- Trim for a recess in which eight syringe pumps stand side by side. It hides the shelf under them and the gaps beside the outer two.
- Datum: x from the recess centre, y rearward from the robot's front panel, z from the bench.
- Shelf: top z = 616; front lip at y = 501.5, down to z = 596, with M4 threads at x = ±150, z = 603.
- Pumps: front faces y = 535, from x = -177.75 to 177.75, up to z = 756.
- Each pump's thumb screw sits in front of its face, on an arm that comes out through the face. Both travel up and down, down to z = 629.
- Covers on both sides: lower corners at x = ±204, z = 596. From there their edges slant out, to x = ±210 at z = 619. Their side walls run back to y = 532 and slant from x = ±207 at z = 622 to ±243 at z = 759.
- Arms pass in front at y = 494.
- Carries no load. Gets water drips and 70% ethanol.
- Yearly need: 300.

The arms that carry the thumb screws set the height of the upstand, as they pass over it. At the bottom of their stroke they reach z = 629, so the upstand in front of the pumps' feet ends at 628.

From the front, the sheet covers the shelf's lip, turns back as a sill just above the shelf, and turns up again at y = 533. That is 0.5 mm in front of the pumps, so it hides their feet without touching them. The front strip is 402 mm wide at its lower edge, which leaves 3 mm to the cover on each side. The cover's edge slants away from there, so with square ends the gap would grow to 9 mm at the sill. The strip's ends therefore slant too, from x = ±201 at z = 596 to ±206 at z = 615, just below the bend. That keeps the gap to 4 mm at the sill.

From the upstand a wing rises on each side to z = 770. It begins 1.25 mm from the outer pump and slants with the cover's side wall, reaching 2 to 3 mm behind it. Seen from the front, only narrow gaps remain beside the wings.

Below the wings, sill and upstand reach x = ±206. If they ended at ±201, they would stop 6 to 9 mm short of the cover, and both lower corners of the recess would stay open. At ±206 they leave no more than 5 mm.

All this unfolds into one flat blank, so it is laser-cut from 1.5 mm steel and bent twice, then painted. Two 4.5 mm holes in the front strip take the screws. The sill has two slots, 160 x 6 mm.

The part in build123d (millimetres):

```python
"""Pump bezel."""

from build123d import *

BACK = Vector(0, 1, 0)
FRONT = -BACK
SIDES = (-1, 1)
CUT = Mode.SUBTRACT
CLEAR = {2: 2.4, 2.5: 2.9, 3: 3.4, 4: 4.5, 5: 5.5}
SKIN = 1.5
HOUSE_Y = 500
PUMP_SHELF = (HOUSE_Y + SKIN, 616)
SHELF_LIP = 20
SHELF_DROP = 13
PANEL_LOW = PUMP_SHELF[1] - SHELF_LIP
BEZEL_X = (-150, 150)
RECESS_X = 201
SILL_X = 206
PUMP_Y = 535


def aim(point, normal, x_dir=None):
    return Plane(origin=point, x_dir=x_dir, z_dir=normal).location


def prism(plane, outline, amount, radius=0, mode=Mode.ADD):
    with BuildSketch(plane) as sketch:
        Polygon(*outline, align=None)
        if radius:
            fillet(sketch.vertices(), radius)
    extrude(sketch.sketch, amount, dir=plane.z_dir, mode=mode)


def corners(us, vs):
    return [(us[0], vs[0]), (us[1], vs[0]), (us[1], vs[1]), (us[0], vs[1])]


def bent(plane, path, t, span):
    """Sheet along a middle line, with an inside radius of one thickness."""
    with BuildSketch(plane.offset(span[0])) as sketch:
        with BuildLine():
            FilletPolyline(*path, radius=1.5 * t)
        trace(line_width=t)
    extrude(sketch.sketch, span[1] - span[0], dir=plane.z_dir)


def drill(d, depth, normal, points):
    with Locations(*[aim(p, normal) for p in points]):
        Cylinder(d / 2, depth, align=(Align.CENTER, Align.CENTER, Align.MAX), mode=CUT)


t, sill = SKIN / 2, PUMP_SHELF[1] + 2
with BuildPart() as p:
    bent(Plane.YZ, [(HOUSE_Y + t, PANEL_LOW), (HOUSE_Y + t, sill), (PUMP_Y - 2 + t, sill), (PUMP_Y - 2 + t, sill + 10)],
         SKIN, (-SILL_X, SILL_X))
    for s in SIDES:
        # the ends of the front strip slant with the covers
        prism(Plane.XZ.offset(-HOUSE_Y), [(s * RECESS_X, PANEL_LOW), (s * SILL_X, PANEL_LOW), (s * SILL_X, sill - 3)], -SKIN, mode=CUT)
        prism(Plane.XZ.offset(2 - PUMP_Y), [(s * 179, sill + 10), (s * 212, sill + 10), (s * 248, 770), (s * 179, 770)], -SKIN)
        prism(Plane.XY.offset(sill - t), corners((s * 8, s * 168), (HOUSE_Y + 14, HOUSE_Y + 20)), SKIN, 2, CUT)
    drill(CLEAR[4], SKIN, FRONT, [(x, HOUSE_Y, PUMP_SHELF[1] - SHELF_DROP) for x in BEZEL_X])

result = p.part
```
